A pool cleaner's steering cam has to turn about 860 times slower than its turbine. Six copies of one gear do this, alternating between two fixed 6.35 mm steel shafts set 24.5 mm apart.

- The first copy is driven by a pinion of 12 teeth, module 1, profile shift +0.2.
- Each copy drives the next, which sits 6 mm further along on the other shaft. Copies on the same shaft are 12 mm apart.
- The last copy turns the cam through six ribs that enter every second gap of a 12-tooth, module 1 pinion.
- The last mesh carries 51 N as the cam lifts its springs, and up to 78 N if someone rolls the cleaner backward by hand.
- Flooded, no grease, some fine sand; the meshes need play.
- 120,000 a year, so each one must be quick to make and to stack.

The 12-tooth driver and the 24.5 mm centres leave 37 teeth for the wheel. Repeating the 12-tooth pinion on each gear gives (37/12)⁶ = 859:1 from a single tool. Acetal runs on steel in water without grease.

The large teeth are 5 mm wide and the pinion is 6.8 mm long, 11.8 mm together, so copies stack at 12 mm with 0.2 mm to spare. I shift the pinion's profile by +0.2 to thicken its feet and the wheel's by -0.2, which keeps the centres. At 78 N the pinion sees about 78 / (5 x 1 x 0.29) = 54 MPa. That is high for acetal, so every tooth root gets a 0.4 mm radius, and this load must stay occasional.

A ring-shaped hollow in one face leaves a web and rim of 2.5 mm, for even cooling. Both sets of teeth lie in the same mould half, so they stay concentric. The bore starts at 6.55 mm.

The model, in CadQuery:

```python
"""Reduction gear."""

import math
import cadquery as cq

WALL = 2.5
LEAST_DRAFT = 0.52
PIN_BORE = 6.55
STEER_M = 1
SMALL_TEETH = 12
LARGE_TEETH = 37
SMALL_SHIFT = 0.2
STEER_ROOT_R = 0.4                                  # at the foot of the reduction gears' teeth, which carry the cam's torque
BACKLASH = 0.24
STACK_PITCH = 6


def tan(degrees):
    return math.tan(math.radians(degrees))


def polar(r, degrees, *mark):
    return (r * math.cos(math.radians(degrees)), r * math.sin(math.radians(degrees)), *mark)


def sketch(points, at=0):
    """A closed chain of lines; a point marked "arc" is the middle of an arc between its neighbours."""
    outline = cq.Workplane("XY", origin=(0, 0, at)).moveTo(*points[0])
    for before, point in zip(points, points[1:]):
        if len(point) == 2:
            outline = outline.lineTo(*point) if len(before) == 2 else outline.threePointArc(before[:2], point)
    return outline.close()


def turned(points):
    """A solid of revolution about z, from its (radius, z) outline."""
    return cq.Workplane("XZ").polyline(points).close().revolve(360, (0, 0, 0), (0, 1, 0))


def gear_outline(module, teeth, shift=0, gap_first=False, root_r=0):
    """Involute teeth of 20 degrees, one centred on +x."""
    pitch, involute = module * teeth / 2, lambda a: math.tan(a) - a
    base = pitch * math.cos(math.radians(20))
    tip, root = pitch + module * (shift + 0.9), pitch + module * (shift - 1.2)
    thick = module * (math.pi / 2 + 2 * shift * tan(20)) - BACKLASH / 2
    half = lambda r: math.degrees(thick / 2 / pitch + involute(math.radians(20)) - involute(math.acos(min(base / r, 1))))
    foot = root + root_r
    flare = lambda r: math.degrees((root_r - math.sqrt((r - root) * (foot + root_r - r))) / r) if r < foot else 0
    low = max(base, foot) if base > root + 0.15 else foot
    rounding = [(root,), (root + root_r / 3, "arc")] if root_r else []
    flank = rounding + [(foot,)] * (low > foot) + [(low,), ((low + tip) / 2, "arc"), (tip,)]
    return [
        polar(r, (k + gap_first / 2) * 360 / teeth + side * (half(r) + flare(r)), *mark)
        for k in range(teeth)
        for side in (-1, 1)
        for r, *mark in flank[::-side]
    ]


def running_bore(narrow, wide):
    far = PIN_BORE / 2 + (wide - narrow) * tan(LEAST_DRAFT)
    return turned([(0, narrow), (PIN_BORE / 2, narrow), (far, wide), (0, wide)])


face = STACK_PITCH - 1
large = gear_outline(STEER_M, LARGE_TEETH, -SMALL_SHIFT, gap_first=True, root_r=STEER_ROOT_R)
small = gear_outline(STEER_M, SMALL_TEETH, SMALL_SHIFT, root_r=STEER_ROOT_R)

result = (
    sketch(large).extrude(face)
    .cut(turned([(5.4, 0), (5.5, face - WALL), (14.5, face - WALL), (14.6, 0)]))
    .union(sketch(small, face).extrude(2 * STACK_PITCH - 0.2 - face))
    .cut(running_bore(0, 2 * STACK_PITCH))
)
```
